- Transmits a mini servo's output to a disc that carries a toy beam. With the bare servo it works alone and pulls 0.8 mm link wires, at a choice of radii up to 13 mm.
- Heights are from the start of the output's spline: 21 teeth, 4.8 mm over and 4.3 mm at the roots, 2.8 mm long. A fixed collar ends 0.2 mm lower.
- The disc is 1.6 mm thick and 30 mm across, with its underside at 3.3. It is to be driven from within its own thickness, since a second disc lies flat on top.
- Pin shanks hang below the disc, 90° from the arm's direction or opposite the arm, and come within 3.67 mm of the axis.
- A 2 mm screw passes down the axis into the output.
- Torque: 0.16 N m at stall. Turning parts stay within 20 mm of the axis.
- 5,000 a year in kits and 100,000 with bare servos.

A single arm does both jobs: it lies in a slot of the disc, or takes wires in its six 1 mm holes, from 4.6 to 14.6 mm out. It is moulded in PA6, with the spline formed in the tool.

The arm is 1.6 mm thick, flush with the disc's top, so the second disc clamps flat. It reaches 17.6 mm and tapers from 5 to 3.8 mm wide. If it pushes the disc only at the rim, the force is 0.16 / 0.015 = 11 N. That bends the arm near its root with about 11 x 12 / 6.1 = 22 MPa, which PA6 bears.

The hub is 6.8 mm across. It clears the pin shanks by 0.27 mm and leaves about 0.9 mm of wall round the spline. Its top stands 0.5 mm out round the arm's root, and the disc rests on that shoulder. The spline's hole is 0.05 mm larger than the output, with a lead-in, so it pushes on by hand.

CAD program (build123d, mm):

```python
"""Horn. The shoulder that carries the disc is z = 0."""

import math
from build123d import *

SCREW_CLEAR = 2.2
DRAFT = 0.6
LEAD_IN = 0.3
SNUG = 0.05
SPLINE_D, SPLINE_ROOT_D, SPLINE_TEETH, SPLINE_Z, SPLINE_L = 4.8, 4.3, 21, 27.2, 2.8
DISC_T = 1.6
DISC_Z = 30.5
HORN_REACH, HORN_TIP_D = 17.6, 3.8
HORN_HUB_D, HORN_ROOT_D, HORN_NECK_W = 6.8, 5.8, 5
HORN_HOLE_D, HORN_HOLES, HORN_HOLE_X, HORN_HOLE_PITCH = 1, 6, 4.6, 2
UP = (Align.CENTER, Align.CENTER, Align.MIN)


def polar(radius, degrees):
    return radius * math.cos(math.radians(degrees)), radius * math.sin(math.radians(degrees))


def spline_outline(more=0.0):
    step = 360 / SPLINE_TEETH
    tooth = ((SPLINE_ROOT_D, -0.42), (SPLINE_D, -0.14), (SPLINE_D, 0.14), (SPLINE_ROOT_D, 0.42))
    with BuildSketch(mode=Mode.PRIVATE) as spline:
        Polygon(*[polar((d + more) / 2, (k + share) * step) for k in range(SPLINE_TEETH) for d, share in tooth], align=None)
    return spline.sketch


def arm_outline(more=0.0):
    """The horn's arm, along x."""
    tip_x = HORN_REACH - HORN_TIP_D / 2
    with BuildSketch(mode=Mode.PRIVATE) as arm:
        Circle((HORN_ROOT_D + more) / 2)
        neck, tip = (HORN_NECK_W + more) / 2, (HORN_TIP_D + more) / 2
        with BuildLine():
            Polyline((tip_x, tip), (0, neck), (0, -neck), (tip_x, -tip))
            ThreePointArc((tip_x, -tip), (tip_x + tip, 0), (tip_x, tip))
        make_face()
    return arm.sketch


hub_h = DISC_Z - SPLINE_Z
with BuildPart() as horn:
    with BuildSketch():
        Circle(HORN_HUB_D / 2)
    extrude(amount=-hub_h, taper=DRAFT)
    extrude(arm_outline(), DISC_T)
    with BuildSketch(Plane.XY.offset(-hub_h)):
        add(spline_outline(SNUG))
    extrude(amount=SPLINE_L, mode=Mode.SUBTRACT)
    with Locations((0, 0, -hub_h)):
        Cone(SPLINE_D / 2 + 0.1, SPLINE_D / 2 - LEAD_IN - 0.1, LEAD_IN + 0.2, align=UP, mode=Mode.SUBTRACT)
    Hole(SCREW_CLEAR / 2)
    with Locations([(HORN_HOLE_X + k * HORN_HOLE_PITCH, 0) for k in range(HORN_HOLES)]):
        Hole(HORN_HOLE_D / 2)

result = horn.part
```
